This is the top half of a small quadcopter's body; 50,000 are needed a year. Datum: craft's middle, at the seam; nose toward -y.

- Match the lower half at the seam: fuselage 135 mm long and up to 42 wide, four arms at 36° to the cross axis, pods of 14 mm radius at (±85, ±85).
- Cover the flight board, plugs and aerial, up to 21 mm high.
- Clear each motor, 8.5 mm across, 10.35 inboard of its rotor axis, top at 20.7; stop it creeping up, let air reach it and lead two 0.8 mm wires down from its top.
- Pass a 6 mm shaft tube at each rotor axis. Clear the sleeve that holds the motor, 10.6 mm across and up to 10.7 high, and the 1.6 mm web that ties it to the tube, up to 12.7 high.
- Take screws from below: 1.7 mm at (±8.4, -50), (±8.4, 54.5) and 65.5 inboard of each rotor; 1.4 mm at 11.7 outboard.
- Seat a guard 8 mm up: 2.45 x 5.5 pegs at radius 8.2, outboard of the rotor axis, 27° to either side of the arm's line; 1.7 mm screw at radius 6, outboard on that line.
- Let light out of each arm, 47 inboard of its rotor: forward from the front arms, aft from the rear ones.
- Close on the camera's 11 x 9.6 neck.
- Blades pass 26 mm up.

The shell has to be light and take many fittings, so I mould it in ABS with a 1 mm wall, drawn straight up from the seam.

Each motor gets a hood that ends at 23.5 mm, which leaves 2.6 mm under the blades. Two ribs inside stop the can after 0.3 mm of creep. A duct on the hood's inboard side takes the wires. The hood is open toward the shaft, for air, over about 113° at the pod's top and 98° at the window's head. The sides of that window lean 3°, so the core can shut off against the cavity and no slide is needed.

The guard's sockets and its screw boss hang 5.5 mm below the pod's top, which gives the pegs their full length. The fuselage screw bosses end 6 mm above the seam and not at it, which keeps their core pins short. The pilots for the 1.7 mm screws from below are 1.25 mm at the tip. Each arm also has three slots about 2 mm wide, which let its light out.

The part in CadQuery (millimetres):

```python
"""Upper shell."""

import math
import cadquery as cq

ROTOR = 85  # rotor axes from the middle, along x and y
SWEEP = 36  # arms to the cross axis
CORNERS = {"front left": (1, -1), "front right": (-1, -1), "rear right": (-1, 1), "rear left": (1, 1)}
WALL, DRAFT, SHUT_OFF, RIB = 1.0, 1.0, 3, 1.1
FUSELAGE = [(-68, 10, -9, 8.6, 2.7, 2.2), (-61, 12.6, -11.7, 11.3, 2.7, 2.1), (-52, 15, -13.8, 14.5, 2.6, 2.1), (-35, 17.5, -15.1, 19.5, 2.5, 2.4),
            (-14, 19.5, -15.5, 23.5, 2.5, 2.8), (8, 20.5, -15.5, 25, 2.5, 2.8), (28, 21, -15.5, 23.5, 2.5, 2.8), (46, 20, -15.2, 18.5, 2.5, 2.8),
            (68, 18, -13.5, 15, 2.5, 2.6)]
NOSE, TAIL_DOME = -67.5, 13  # the last row is the foot of a dome this deep, which ends at its y
ARM = [(-95, 10.8, -9.2, 10.6), (-78, 9.8, -8.5, 9.6), (-62, 8.6, -7.6, 8.3), (-46, 7.4, -6.7, 6.8), (-30, 6.5, -6, 6), (-15, 6, -5.2, 5.5), (-8, 6, -5.2, 5.5)]
ARM_FULLNESS, ARM_BLEND = 2.1, 3
POD_R, POD_DRAFT = 14, 2
POD_DEPTH, POD_EDGE = 8, 1.8  # depth from the seam, edge radius
TOWER_R, TOWER_TOP, TOWER_EDGE, TOWER_DRAFT = 5.8, 23.5, 1.3, 3
DUCT_W, DUCT_END = 4.6, -17  # wire duct on the tower's inboard side, at its top
WINDOW_TOP, WINDOW_ANGLE = 21, 60
SLOT_X, SLOT_PITCH, SLOT_W, SLOT_SILL, SLOT_IN = -47, 5.2, 2, 1.8, 4.2  # three light slots
PILOT = 1.35
BOSS = 3.6
ARM_SCREW, ARM_PILOT = -65.5, 7.4  # the pilots are cored up to the skin
BODY_SCREWS = [(sx * 8.4, y) for y in (-50, 54.5) for sx in (1, -1)]
BODY_JOINT, BODY_PILOTS = 6, 12.6  # the body's bosses meet high up, which keeps their core pins short
SMALL_PILOT = 1.1
SMALL_BOSS = 3.2
POD_SCREW_R = 11.7  # closes the pod outboard of the rotor
MODULE = 0.3
PINION_TEETH = 11
GEAR_TEETH = 58
CENTRES = MODULE * (PINION_TEETH + GEAR_TEETH) / 2
CORELESS_MOTOR_D = 8.5  # can diameter
CORELESS_MOTOR_L = 20  # can length, without the front bearing's nose
MOTOR_D, MOTOR_Z = CORELESS_MOTOR_D, 0.7  # the front face looks down
MOTOR_STOP_Z = MOTOR_Z + CORELESS_MOTOR_L + 0.3  # two ribs in the tower keep the can from creeping up
TUBE_D = 6
PEG_D = 2.6
PEG_L = 5.5
PEG_R = 8.2
PEG_ANGLE = 27
GUARD_SCREW_R = 6
NECK_W = 11
NECK_H = 9.6
NECK_CRUSH = 0.02
ALONG_Y = cq.Location((0, 0, 0), (0, 0, 1), 90)
ARMS = [cq.Location((sx * ROTOR, sy * ROTOR, 0), (0, 0, 1),
                    math.degrees(math.atan2(sy * math.sin(math.radians(SWEEP)), sx * math.cos(math.radians(SWEEP)))))
        for sx, sy in CORNERS.values()]


def tan(degrees):
    return math.tan(math.radians(degrees))


def polar(r, degrees):
    return r * math.cos(math.radians(degrees)), r * math.sin(math.radians(degrees))


def section(x, y0, y1, z1, power, mid, slope):
    """The upper outline across X at x. Fullness 2 is an ellipse; it leans in from mid, for draft."""
    y, half, high = (y0 + y1) / 2, (y1 - y0) / 2, z1 - mid
    lean = min(slope * high, 0.6 * half)
    turns = [k * math.pi / 400 for k in range(401)]
    rise = [abs(math.sin(t)) ** (2 / power) if 0 < k < 400 else 0 for k, t in enumerate(turns)]
    fine = [cq.Vector(x, y + (half - lean * r) * math.copysign(abs(math.cos(t)) ** (2 / power), math.cos(t)), mid + high * r) for t, r in zip(turns, rise)]
    run = [0]
    for a, b in zip(fine, fine[1:]):
        run.append(run[-1] + (b - a).Length)
    spots = [(sum(r <= s for r in run) - 1, s) for s in (run[-1] * k / 12 for k in range(1, 12))]
    points = [fine[0], *(fine[i] + (fine[i + 1] - fine[i]) * ((s - run[i]) / (run[i + 1] - run[i])) for i, s in spots), fine[-1]]
    ways = [cq.Vector(0, -lean, way * high).normalized() * (run[-1] / 12) for way in (1, -1)]
    arch = cq.Edge.makeSpline(points, tangents=ways, parameters=list(range(13)), scale=False)
    return cq.Wire.assembleEdges([arch, cq.Edge.makeLine(fine[-1], fine[0])])


def even(rows, count):
    """Rows at even steps, on curves that pass through the given ones and never overshoot them."""
    steps = [math.hypot(b[0] - a[0], max(abs(v - u) for u, v in zip(a[1:5], b[1:5]))) for a, b in zip(rows, rows[1:])]
    rates = [[(v - u) / h for u, v in zip(a, b)] for a, b, h in zip(rows, rows[1:], steps)]
    slopes = [rates[0], *([2 * p * q / (p + q) if p * q > 0 else 0 for p, q in zip(a, b)] for a, b in zip(rates, rates[1:])), rates[-1]]
    out = []
    for i in range(count):
        s, k = i * sum(steps) / (count - 1), 0
        while k < len(steps) - 1 and s > steps[k]:
            s, k = s - steps[k], k + 1
        t, h = s / steps[k], steps[k]
        out.append([(1 + 2 * t) * (1 - t) ** 2 * a + t * (1 - t) ** 2 * h * p + t * t * (3 - 2 * t) * b + t * t * (t - 1) * h * q
                    for a, b, p, q in zip(rows[k], rows[k + 1], slopes[k], slopes[k + 1])])
    return out


def laid(rows, inset=0.0, dome=0):
    """The rows moved in by a wall's thickness, with the last end closed by a dome."""
    near = [(rows[max(k - 1, 0)], rows[min(k + 1, len(rows) - 1)]) for k in range(len(rows))]
    rows = [(r[0], *(r[i] + inset * math.hypot(1, (b[i] - a[i]) / (b[0] - a[0])) * (1 if i % 2 else -1) for i in range(1, 5)), *r[5:]) for r, (a, b) in zip(rows, near)]
    if dome:
        x, *sizes, above, below = rows.pop()
        rows += [(x - dome + (dome - inset) * math.sqrt(1 - f * f), *(v * f for v in sizes), above, below) for f in (1, 0.93, 0.8, 0.6, 0.4, 0.2)]
    return even(rows, 28 if dome else 14)


def body(rows, mid):
    """The upper half of a smooth solid along X through rows (x, y0, y1, z0, z1, fullness above, below)."""
    near = [(rows[max(k - 1, 0)], rows[min(k + 1, len(rows) - 1)]) for k in range(len(rows))]
    steep = [min(math.hypot(1, max(abs(b[1] - a[1]), abs(b[2] - a[2])) / (b[0] - a[0])), 4) for a, b in near]
    return cq.Solid.makeLoft([section(x, y0, y1, z1, above, mid, tan(1.5) * s) for (x, y0, y1, _, z1, above, _), s in zip(rows, steep)])


def fuselage_rows(inset):
    return laid([(y, -w, w, *rest) for y, w, *rest in FUSELAGE], inset, TAIL_DOME)


def arm_rows(inset):
    return laid([(x, -w, w, z0, z1, ARM_FULLNESS, ARM_FULLNESS) for x, w, z0, z1 in ARM], inset)


def pad(x, y, length, width, root, tip, draft=DRAFT, corner=0.0):
    """A rib, pad or pocket of that size at its root, narrowing on the way to the height tip."""
    plan = cq.Sketch().rect(length, width)
    if corner:
        plan = plan.vertices().fillet(corner)
    plane = cq.Plane((x, y, root), (1, 0, 0), (0, 0, tip - root))
    return cq.Workplane(plane).placeSketch(plan).extrude(abs(tip - root), taper=draft).val()


def pin(x, y, d, root, tip, draft=DRAFT):
    """A boss, peg or cored hole of diameter d at its tip."""
    plane, h = cq.Plane((x, y, root), (0.6, 0.8, 0), (0, 0, tip - root)), abs(tip - root)
    solid = cq.Solid.makeCone(d / 2 + h * tan(draft), d / 2, h) if draft else cq.Solid.makeCylinder(d / 2, h)
    return solid.moved(plane.location)


def on_arms(*shapes):
    return cq.Workplane().newObject([shape.moved(arm) for arm in ARMS for shape in shapes])


def shell_screws():
    """x, y, the height at which the two bosses meet, and that at which the pilot ends."""
    return ([(*(arm * cq.Location((ARM_SCREW, 0, 0))).toTuple()[0][:2], 0, ARM_PILOT) for arm in ARMS]
            + [(x, y, BODY_JOINT, BODY_PILOTS) for x, y in BODY_SCREWS])


def pod(inset, mid):
    drum = pin(0, 0, 2 * (POD_R - inset - (POD_DEPTH - inset) * tan(POD_DRAFT)), mid, POD_DEPTH - inset, POD_DRAFT)
    return cq.Workplane(obj=drum).faces(">Z").edges().fillet(POD_EDGE - inset).val()


def tower(inset, mid):
    """The hood over the motor, with the wire duct on its back."""
    top = TOWER_TOP - inset
    grow = (top - mid) * tan(TOWER_DRAFT) - inset
    duct = pad((DUCT_END - CENTRES) / 2, 0, -DUCT_END - CENTRES + 2 * grow, DUCT_W + 2 * grow, mid, top - 0.15, TOWER_DRAFT, 3 - inset)
    duct = cq.Workplane(obj=duct).faces(">Z").edges().fillet(TOWER_EDGE - inset)
    hood = pin(-CENTRES, 0, 2 * (TOWER_R - inset), mid, top, TOWER_DRAFT)
    hood = cq.Workplane(obj=hood).faces(">Z").edges().fillet(TOWER_EDGE - inset)
    return hood.union(duct).val()


def fuselage(inset, mid):
    beyond_nose = cq.Workplane(cq.Plane((0, NOSE + inset, 0), (1, 0, 0), (0, 1, -tan(1.5)))).rect(100, 100).extrude(-10)
    return cq.Workplane(obj=body(fuselage_rows(inset), mid).moved(ALONG_Y)).cut(beyond_nose)


def at_arm_root(edge):
    middle = edge.positionAt(0.5)
    return abs(middle.z) > 1 and 20 < abs(middle.y) < 55 and abs(middle.x) < 25


def skin(inset=0.0):
    """All that lies above the seam; with an inset, the room inside it, which reaches a little past the seam."""
    mid = -0.3 * inset
    return (
        fuselage(inset, mid)
        .union(on_arms(body(arm_rows(inset), mid)))
        .edges().filter(at_arm_root).fillet(ARM_BLEND + inset)
        .union(on_arms(pod(inset, mid)))
        .union(on_arms(tower(inset, mid)))
    )


def nose_notch():
    return pad(0, NOSE, NECK_W + 0.7, 4 * WALL, -0.3, NECK_H / 2 - NECK_CRUSH, SHUT_OFF)


def tower_window():
    """The opening toward the rotor shaft, through which the motor shows."""
    reach = 2 * TOWER_R
    return (
        cq.Workplane("XY", origin=(-CENTRES, 0, WALL))
        .polyline([(0, 0), polar(reach, -WINDOW_ANGLE), (reach, 0), polar(reach, WINDOW_ANGLE)]).close()
        .extrude(WINDOW_TOP - WALL, taper=SHUT_OFF)
        .intersect(cq.Workplane(obj=pin(-CENTRES, 0, 2 * TOWER_R + 0.6, WALL, WINDOW_TOP, SHUT_OFF)))
        .val()
    )


def light_slots():
    return [pad(SLOT_X + k * SLOT_PITCH, sx * sy * (SLOT_IN + 3.3), SLOT_W + 0.8, 7.6, 11, SLOT_SILL, SHUT_OFF).moved(arm)
            for arm, (sx, sy) in zip(ARMS, CORNERS.values()) for k in (-1, 0, 1)]


def pod_boss(r, width, root, tip):
    """A boss round the radius r, joined to the pod's wall."""
    inner = r - width / 2
    return pad((inner + POD_R + 1) / 2, 0, POD_R + 1 - inner, width, root, tip, 0.5, width / 2 - 0.2)


def make_upper_shell():
    top = POD_DEPTH
    sockets = [polar(PEG_R, a) for a in (PEG_ANGLE, -PEG_ANGLE)]
    inside = (
        cq.Workplane().newObject([pin(x, y, BOSS, 20, joint, 0.75) for x, y, joint, _ in shell_screws()])
        .combine()
        .union(on_arms(pod_boss(POD_SCREW_R, SMALL_BOSS, top, 0), *[pin(x, y, PEG_D + 2 * WALL, top, top - PEG_L) for x, y in sockets]))
        .union(on_arms(pin(GUARD_SCREW_R, 0, BOSS, top, top - PEG_L), pad(GUARD_SCREW_R + 0.6, 0, 2.6, 5, top, top - PEG_L)))
        .union(on_arms(*[pad(-CENTRES, s * (MOTOR_D / 2 + 0.2), RIB, 2.4, TOWER_TOP, MOTOR_STOP_Z) for s in (1, -1)]))
        .intersect(skin(WALL / 2))
    )
    pilots = cq.Workplane().newObject([pin(x, y, PILOT - 0.1, joint - 1, end, 0.6) for x, y, joint, end in shell_screws()])
    tube_way = pad(-3, 0, TUBE_D + 6.3, TUBE_D + 0.3, top - 2, top + 1, 0, TUBE_D / 2)
    return (
        skin()
        .cut(skin(WALL))
        .union(inside)
        .cut(pilots)
        .cut(on_arms(pin(POD_SCREW_R, 0, SMALL_PILOT - 0.05, -1, top - 1.3, 0.5)))
        .cut(on_arms(tower_window()))
        .cut(on_arms(tube_way, pin(GUARD_SCREW_R, 0, PILOT, 0, top + 1, 0), *[pin(x, y, PEG_D, 0, top + 1, 0) for x, y in sockets]))
        .cut(cq.Workplane().newObject([*light_slots(), nose_notch()]))
    )


result = make_upper_shell()
```
